To charge, a robot backs onto a dock that presses on three level brass strips, each 110 × 10 × 3 mm and 15 mm apart; this part carries them, insulates them at 36 V in the rain and passes up to 100 N of push on to a metal bulkhead. From the inner face of the rear panel, the panel has an opening of 130 × 52 mm, the bulkhead lies 7 mm further in with a 100 × 42 mm window, and a stop button nearby reaches 23 mm out, which the strips must pass by 3 mm or more. Each strip is held at x = ±42 mm by screws in 7 mm brass sleeves, whose 10 mm collars begin 5.2 mm behind the strip; 80 blocks are required a year.

The strips need an insulating stand-off with a deep hollow behind it, at 80 a year. Printed PA12 gives that shape without a mould.

The strips' backs sit 24 mm beyond the flange's glued face; less 0.2 mm of glue, their faces stand 26.8 mm out, 3.8 mm beyond the stop button. They lie in grooves 2 mm deep. The 4.4 mm ribs between grooves keep the strips apart, and the brass still stands 1 mm proud for the dock.

Behind the strips is a 5 mm wall. The sleeves span 5.2 mm, so screw and collar clamp brass on brass and the plastic can creep without loosening the joint. Holes of 7.4 mm leave room for glue. The hollow is 100 × 42 mm, like the bulkhead's window, for the cable ends.

A flange of 146 × 56 mm is too large to pass the opening and is bonded inside the panel. At 6.8 mm thick it rests on the bulkhead, which takes the dock's push.

The model, in FreeCAD:

```python
"""Contact block. z points to the rear, from the inner face of the rear panel; the flange bears on the bulkhead."""

import FreeCAD as App
import Part
from FreeCAD import Vector

GLUE = 0.2
SIDE_X = 267
BAND_X = 274
REAR_Y = 322
CONTACT_BLOCK = (130, 52)
CONTACT = (110, 10, 3)
CONTACT_PITCH = 15
CONTACT_HOLES = (-42, 42)
CONTACT_OUT, CONTACT_ROOM = 24, (100, 42)  # the strips stand 3.8 beyond the stop button, and meet the dock first
CONTACT_WEB = 5
CONTACT_SLEEVE_D = 7
BAND_Y = REAR_Y + BAND_X - SIDE_X
CONTACT_BOLTS = [(x, k * CONTACT_PITCH) for k in (-1, 0, 1) for x in CONTACT_HOLES]


def block(length, width, z0, z1, radius=0):
    """A block centred on the z axis, from z0 to z1, with its upright edges rounded."""
    box = Part.makeBox(length, width, z1 - z0, Vector(-length / 2, -width / 2, z0))
    if not radius:
        return box
    upright = [e for e in box.Edges if abs(e.Vertexes[0].Z - e.Vertexes[1].Z) > 0.001]
    return box.makeFillet(radius, upright)


flange = block(CONTACT_BLOCK[0] + 16, CONTACT_BLOCK[1] + 4, REAR_Y - BAND_Y + GLUE, 0, 8)
body = block(CONTACT_BLOCK[0] - 0.6, CONTACT_BLOCK[1] - 0.6, 0, CONTACT_OUT + 2, 6)
web_z = CONTACT_OUT - CONTACT_WEB

cuts = [block(*CONTACT_ROOM, web_z - 40, web_z, 4)]
for k in (-1, 0, 1):
    slot = block(CONTACT[0] + 0.6, CONTACT[1] + 0.6, CONTACT_OUT, CONTACT_OUT + 5)
    cuts.append(slot.translated(Vector(0, k * CONTACT_PITCH, 0)))
for x, y in CONTACT_BOLTS:
    cuts.append(Part.makeCylinder(CONTACT_SLEEVE_D / 2 + GLUE, CONTACT_WEB + 2, Vector(x, y, web_z - 1)))

result = flange.fuse(body).removeSplitter().cut(cuts).removeSplitter()
Part.show(result)
```
